Please draw the driven wheel of a servo's first spur stage; the yearly number is 3,000.

Its pinion is case-hardened, with 12 teeth, module 0.4, 20° pressure angle and a profile shift of +0.4. The axes are 10.4 mm apart and the ratio is 40 : 12. The wheel is pressed on to the next pinion, which has a hard, straight knurl 6.08 mm over the crests behind a plain 5.99 mm land, 1.5 mm long.

It passes 1.5 N·m at the peak, at up to 82 rpm, in grease. Other gears turn above and below it, 4.7 mm apart face to face. All of them, this one too, can float 0.15 mm either way. Beside it, the tips of another pinion pass 9 mm from its axis.

Forty teeth of module 0.4 with a shift of -0.4 keep the centres at 0.4 × 52 / 2 = 10.4 mm. The tips are at 16.5 mm diameter, which leaves 0.75 mm to the pinion beside it.

The face is 3.6 mm wide. That leaves 0.55 mm above and below, and floating gears can use up 0.3 mm of it. The tooth force is 1.5 / 0.008 = 188 N, or 188 / (3.6 × 0.4) = 130 MPa, about 365 MPa at the tooth root with a form factor of 2.8, as the shift of -0.4 thins the root. Case-hardened 16MnCr5 takes that and matches the pinion's hard flanks.

The wheel is a flat disc with a 6 mm bore, turned and hobbed. After hardening, the bore is ground right through the case into softer steel, so that the knurl can cut in by 0.04 mm all round. The plain land centres the wheel first.

CAD program (CadQuery, mm):

```python
"""First wheel."""

from math import acos, atan, cos, pi, radians, sin, sqrt, tan
import cadquery as cq

PRESSURE_ANGLE = 20
BACKLASH = 0.03
PINION_TEETH, SHIFT, TIP_CUT = 12, 0.4, 0.1  # in modules; the pinions' tips are turned down, for a land of 0.4 modules or more
FIRST_WHEEL = dict(module=0.4, teeth=40, shift=-SHIFT)
FIRST_WHEEL_W = 3.6
FIRST_WHEEL_BORE = 6
EDGE_BREAK = 0.2


def pitch_r(module, teeth, shift, helix=0):
    return module * teeth / 2 / cos(radians(helix))


def tip_d(gear):
    cut = TIP_CUT if gear["teeth"] == PINION_TEETH else 0
    return 2 * (pitch_r(**gear) + gear["module"] * (1 + gear["shift"] - cut))


def revolved(points):
    """A round solid about Z from its (radius, z) outline."""
    return cq.Workplane("XZ").polyline(points).close().revolve(360, (0, 0, 0), (0, 1, 0))


def gear_outline(module, teeth, shift, helix=0):
    """Involute teeth with round roots; the first tooth points along X."""
    r, alpha = pitch_r(module, teeth, shift, helix), radians(PRESSURE_ANGLE)
    base, tip, root = r * cos(alpha), tip_d(dict(module=module, teeth=teeth, shift=shift, helix=helix)) / 2, r - module * (1.25 - shift)
    half = (pi / 2 + 2 * shift * tan(alpha) - BACKLASH / module) / teeth + tan(alpha) - alpha
    rolls = [tan(acos(base / tip)) * k / 5 for k in (0, 2, 3, 4, 5)]
    flank = [(base * sqrt(1 + t * t), half - t + atan(t)) for t in rolls]

    def at(radius, angle):
        return radius * cos(angle), radius * sin(angle)

    outline = cq.Workplane("XY").moveTo(*at(base, -half))
    for k in range(teeth):
        a, step = 2 * pi * k / teeth, 2 * pi / teeth
        rising, falling = [at(p, a - b) for p, b in flank], [at(p, a + b) for p, b in reversed(flank)]
        outline = (
            outline.spline(rising[1:], includeCurrent=True)
            .threePointArc(at(tip, a), falling[0])
            .spline(falling[1:], includeCurrent=True)
            .threePointArc(at(root, a + step / 2), at(base, a + step - half))
        )
    return outline.close()


def bore(d, length, lead_in=EDGE_BREAK):
    """A through bore, chamfered at both mouths."""
    r = d / 2
    return revolved([(0, 0), (r + lead_in, 0), (r, lead_in), (r, length - lead_in), (r + lead_in, length), (0, length)])


gear = FIRST_WHEEL
width = FIRST_WHEEL_W
hole = FIRST_WHEEL_BORE

result = gear_outline(**gear).extrude(width).cut(bore(hole, width))
```
